A hydraulic cylinder moves a truck's mast and pushes back on a small seat plate in the tail. We need the piece that takes this force from the seat into the curved tail skirt. One sits on the seat's top edge and one on its bottom edge, so 300 a year.

Datum: x forward, y to the left, z up from the floor.
- Seat plate: x −152 to −132, y 235 to 431, z 115 to 205.
- Skirt, inner face: upright cylinder of radius 2,682 about x = 2,495, y = 0, from z 70 to 270.
- Upright web: its face is at y = 235, from z = 110 up.
- The cylinder pulls and pushes at y = 385, z = 160.

Worst push is 28.5 kN, shared by the two. All neighbours are weldable steel. Dry indoor use.

The force only has to cross the 25 mm or less between seat and skirt, so a flat plate lying on the seat's edge is enough. It is laser-cut from 15 mm S355, because the rear edge must follow the skirt's 2,682 mm radius for an even weld gap, and a laser cuts that curve at no extra cost.

Each plate takes 14.2 kN. Over the roughly 60 mm behind the cylinder's lugs that is 14,200 / (60 × 15) = 16 MPa, so the thickness serves weld access and stiffness more than strength.

The plate starts at the web (y = 235) and runs to y = 450, 19 mm past the seat's end. Its front edge is at x = −110, 22 mm ahead of the seat's face, which leaves a ledge for a fillet weld. It is flat and has no holes, so the same piece fits above and below.

CAD program (build123d, mm):

```python
"""Cylinder rib. x and y are the brief's; z = 0 is the plate's underside, which lies 205 above the floor for the upper plate and 100 for the lower."""

import math
from build123d import *

TAIL_X = -205
TAIL_R = 2700
WALL_T = 6
SKIRT_T = 12
GUSSET_Y = 235
GUSSET_T = 15
REACH_SEAT_X = -132


def top(z=0):
    """Sketch in x, y; it extrudes upward."""
    return Plane.XY.offset(z)


def pane(u, v, r=0):
    return [(u[0], v[0], r), (u[1], v[0], r), (u[1], v[1], r), (u[0], v[1], r)]


def path(corners, closed=False):
    """Lines through corners (u, v) or (u, v, radius)."""
    points, stops = [Vector(c[0], c[1]) for c in corners], []
    for k, (corner, p) in enumerate(zip(corners, points)):
        if len(corner) > 2 and corner[2]:
            a, b = (points[k - 1] - p).normalized(), (points[(k + 1) % len(points)] - p).normalized()
            half = math.acos(a.dot(b)) / 2
            reach = corner[2] / math.tan(half)
            stops.append([p + a * reach, p + (a + b).normalized() * (corner[2] / math.sin(half) - corner[2]), p + b * reach])
        else:
            stops.append([p])
    edges = []
    for here, then in zip(stops, stops[1:] + stops[:closed]):
        if len(here) == 3:
            edges.append(Edge.make_three_point_arc(*here))
        if (then[0] - here[-1]).length > 1e-6:
            edges.append(Edge.make_line(here[-1], then[0]))
    return Wire(edges)


def outline(plane, corners):
    area = sum(a[0] * b[1] - a[1] * b[0] for a, b in zip(corners, [*corners[1:], corners[0]]))
    return plane * Face(path(corners if area > 0 else corners[::-1], True))


def block(x, y, z, r=0, mode=Mode.ADD):
    extrude(outline(top(z[0]), pane(x, y, r)), z[1] - z[0], mode=mode)


def boss(plane, spots, d, height, mode=Mode.ADD):
    with Locations(*(plane.location * Pos(u, v, height / 2) for u, v in spots)):
        Cylinder(d / 2, abs(height), mode=mode)


with BuildPart() as rib:  # leads the reach cylinder's force into the skirt
    block((TAIL_X, REACH_SEAT_X + 22), (GUSSET_Y, 450), (0, GUSSET_T))
    boss(top(), [(TAIL_X + TAIL_R, 0)], 2 * (TAIL_R - WALL_T - SKIRT_T), GUSSET_T, Mode.INTERSECT)

result = rib.part
```
